The chamber of a beam instrument tilts about the beam on this pivot, and the beam runs through it with 16 mm clear.

Measure from the chamber's back wall, 3 mm thick with a 22 mm hole, to which the pivot is welded. The post's front face is at 6.5 mm and its rear at 31.5 mm; its eye is 32 mm, slit and clamped by a screw. A thrust washer, 44 mm across and 1 mm thick, lies against the post. Behind the post come a DIN 471 circlip for 32 mm and then the beam pipe, ISO 2861 KF16 with its clamp.

Two pins stand 6 mm out of the post's front, both 45° above level on the side to which the arm leans: a 6 mm sprung index pin at 45 mm radius and an 8 mm fixed pin at 30 mm. The arm is indexed at 30, 45, 60, 75 and 90° and stopped just beyond both ends. The clamp passes 36 N m; the index pin alone holds 12 N m. Ten a year.

One piece does four jobs here: it turns, indexes, stops and carries the beam pipe. It is turned from a 6061-T6 slug, which welds to the chamber, and journal and pipe flange are finished after welding.

A spigot of 21.8 mm fills the wall's hole. The collar, 44 x 5.5 mm, leaves just the washer's 1 mm before the post. It runs out into a milled sector with five 6 mm holes at 45 mm radius. Holding 12 N m puts 267 N on the index pin, about 11 MPa on 4 mm of hole.

A curved slot, 8.4 mm wide at 30 mm radius, runs over the fixed pin and stops the arm 0.4° past each end.

The journal is 31.92 mm, 0.08 under the eye, with a 30.3 mm circlip groove. The KF16 flange is 30 mm across, so it slides through the eye. Its face stands 52 mm from the chamber, which leaves 20.5 mm behind the post for circlip and clamp.

The part in FreeCAD (millimetres):

```python
"""Trunnion. Z = 0 is the outside of the chamber's back wall and +Z runs to the rear; the arm points along -Y, its upper side to +X."""

import math
import FreeCAD as App
import Part
from FreeCAD import Vector

BREAK = 0.5  # edge breaks and lead-ins
FIT = 0.04  # play of a pilot or journal, off the shaft
LOOSE = 0.2  # play of a welded spigot in a machined hole, off the spigot
KF_RIM, KF_TAPER, KF_RECESS_DEPTH = 3, 15, 2.5  # ISO 2861 clamp flanges
TILT, TILT_LOW, TILT_HIGH, TILT_STEP = 45, 30, 90, 15  # above the floor
POST_T = 25
EYE_D = 32
JOURNAL_D = EYE_D - 2 * FIT  # leaves room for the eye's anodising
PLUNGER_PIN = 6
INDEX_R, INDEX_RIM = 45, 7
STOP_PIN_R = 30
STOP_PIN_D = 8
THRUST_T = 1
COLLAR_D, COLLAR_T = 44, 5.5  # the trunnion's collar, which runs out into the index sector
CLIP_GROOVE_D = 30.3
CLIP_GROOVE_W = 1.6
CLIP_Z = COLLAR_T + THRUST_T + POST_T + 0.3
JOURNAL_END, TRUNNION_L, TRUNNION_SPIGOT = 36, 52, 22
BEAM_D, KF_NECK, KF_D, KF_RECESS = 16, 20, 30, 17.2  # ISO 2861 KF16 flange
KF_ROOT = TRUNNION_L - KF_RIM - (KF_D - KF_NECK) / 2 * math.tan(math.radians(KF_TAPER))
TUBE_WALL = 3


def polar(r, angle):
    return Vector(r * math.cos(math.radians(angle)), r * math.sin(math.radians(angle)), 0)


INDEX_ANGLES = [TILT - 90 - tilt for tilt in range(TILT_LOW, TILT_HIGH + 1, TILT_STEP)]
INDEX_HOLES = [polar(INDEX_R, angle) for angle in INDEX_ANGLES]


def bore(part, d, z0, z1):
    return part.cut(Part.makeCylinder(d / 2, z1 - z0, Vector(0, 0, z0)))


def seats(part, places, d, depth):
    """Holes that fit something, each with its lead-in."""
    for p in places:
        part = part.cut(Part.makeCylinder(d / 2, depth, p))
        part = part.cut(Part.makeCone(d / 2, d / 2 + BREAK, BREAK, p + Vector(0, 0, depth - BREAK)))
    return part


def sector_outline():
    """The collar, drawn out along its tangents to the rim round the index holes."""
    first, last = INDEX_ANGLES[0], INDEX_ANGLES[-1]
    middle = (first + last) / 2
    lean = math.degrees(math.acos((COLLAR_D / 2 - INDEX_RIM) / INDEX_R))
    roots = [polar(COLLAR_D / 2, angle) for angle in (first + lean, last - lean)]
    flanks = [INDEX_HOLES[0] + polar(INDEX_RIM, first + lean), INDEX_HOLES[-1] + polar(INDEX_RIM, last - lean)]
    ends = [polar(INDEX_R + INDEX_RIM, angle) for angle in (first, last)]
    outline = [
        Part.LineSegment(roots[0], flanks[0]),
        Part.Arc(flanks[0], INDEX_HOLES[0] + polar(INDEX_RIM, first + lean / 2), ends[0]),
        Part.Arc(ends[0], polar(INDEX_R + INDEX_RIM, middle), ends[1]),
        Part.Arc(ends[1], INDEX_HOLES[-1] + polar(INDEX_RIM, last - lean / 2), flanks[1]),
        Part.LineSegment(flanks[1], roots[1]),
        Part.Arc(roots[1], polar(COLLAR_D / 2, middle + 180), roots[0]),
    ]
    return Part.Face(Part.Wire([c.toShape() for c in outline]))


def stop_slot():
    first, last = INDEX_ANGLES[0], INDEX_ANGLES[-1]
    middle = (first + last) / 2
    r = STOP_PIN_D / 2 + LOOSE
    inner = [polar(STOP_PIN_R - r, angle) for angle in (first, last)]
    outer = [polar(STOP_PIN_R + r, angle) for angle in (first, last)]
    run = [
        Part.Arc(outer[0], polar(STOP_PIN_R + r, middle), outer[1]),
        Part.Arc(outer[1], polar(STOP_PIN_R, last) + polar(r, last - 90), inner[1]),
        Part.Arc(inner[1], polar(STOP_PIN_R - r, middle), inner[0]),
        Part.Arc(inner[0], polar(STOP_PIN_R, first) + polar(r, first + 90), outer[0]),
    ]
    return Part.Face(Part.Wire([c.toShape() for c in run]))


def shaft():
    """The spigot, the journal with its clip groove, and the neck and tapered flange of the ISO 2861 port."""
    spigot, journal = (TRUNNION_SPIGOT - LOOSE) / 2, JOURNAL_D / 2
    section = [
        (0, -TUBE_WALL),
        (spigot - BREAK, -TUBE_WALL),
        (spigot, -TUBE_WALL + BREAK),
        (spigot, COLLAR_T),
        (journal, COLLAR_T),
        (journal, CLIP_Z),
        (CLIP_GROOVE_D / 2, CLIP_Z),
        (CLIP_GROOVE_D / 2, CLIP_Z + CLIP_GROOVE_W),
        (journal, CLIP_Z + CLIP_GROOVE_W),
        (journal, JOURNAL_END - BREAK),
        (journal - BREAK, JOURNAL_END),
        (KF_NECK / 2, JOURNAL_END),
        (KF_NECK / 2, KF_ROOT),
        (KF_D / 2, TRUNNION_L - KF_RIM),
        (KF_D / 2, TRUNNION_L),
        (0, TRUNNION_L),
    ]
    points = [Vector(x, 0, z) for x, z in section]
    face = Part.Face(Part.makePolygon(points + points[:1]))
    return face.revolve(Vector(0, 0, 0), Vector(0, 0, 1), 360)


sector, slot = sector_outline(), stop_slot()
trunnion = sector.extrude(Vector(0, 0, COLLAR_T))
trunnion = trunnion.cut(slot.extrude(Vector(0, 0, COLLAR_T)))
trunnion = seats(trunnion, INDEX_HOLES, PLUNGER_PIN, COLLAR_T)
trunnion = trunnion.fuse(shaft()).removeSplitter()
trunnion = bore(trunnion, BEAM_D, -TUBE_WALL, TRUNNION_L)
trunnion = bore(trunnion, KF_RECESS, TRUNNION_L - KF_RECESS_DEPTH, TRUNNION_L)

result = trunnion.removeSplitter()
Part.show(result)
```
